The boom of a glass lifter turns on a 40 mm pin at the top of a hollow mast. This part holds the pin's bushes in the mast.

- Mast: 100 mm wide across the pin, with 10 mm walls; the part is welded into both.
- Bushes: two, pressed in from the ends, 44 mm outside diameter, reaching 24 mm in, with flanges 53 mm in diameter and 2 mm thick.
- The boom's fork is 120 mm wide inside. Each side also needs a 1 mm shim and 0.3 mm of play.
- Load: 50 kN across the pin, while the boom turns slowly through 78 degrees.
- 150 needed a year.

The fork sets the length: 120 less two flanges, two shims and the play leaves 113.4 mm. The sleeve then stands 6.7 mm proud of the mast on each side, which gives room for a weld all round.

It is turned from heavy S355 tube, and is 64 mm outside and, when finished, 44 mm inside. The 10 mm wall matches the mast's, and each end face is wide enough to back the whole 53 mm flange. Over two bushes the load gives 50,000 / (2 × 40 × 24) = 26 MPa.

Welding pulls the bore out of round and out of line, so it is first turned to 43 mm only, which leaves metal to cut. After welding it is bored true and reamed to the drawn 44 mm H7, right through in one set-up, which keeps both seats on one axis; a reamer alone would follow the bent bore. A 1 mm chamfer at each end of the bore leads the bushes in.

The model, in FreeCAD:

```python
"""Pivot sleeve."""

import FreeCAD as App
import Part
from FreeCAD import Vector

END_PLAY = 0.3
FORK_SHIM = 1
BUSH_SEAT = {16: 18, 25: 28, 30: 34, 35: 39, 40: 44, 50: 55}  # ISO 3547, H7
BUSH_FLANGE = 2
PIVOT_PIN = 40
SLEEVE_D = 64
OUTER_WIDE = 120

PIVOT_SLEEVE_LONG = OUTER_WIDE - 2 * (BUSH_FLANGE + FORK_SHIM + END_PLAY)
d = SLEEVE_D
long = PIVOT_SLEEVE_LONG
bore = BUSH_SEAT[PIVOT_PIN]

half = long / 2
part = Part.makeCylinder(d / 2, long, Vector(0, 0, -half))
part = part.cut(Part.makeCylinder(bore / 2, long + 2, Vector(0, 0, -half - 1)))
rims = [e for e in part.Edges if isinstance(e.Curve, Part.Circle)]
part = part.makeChamfer(1, rims)

result = part
Part.show(result)
```
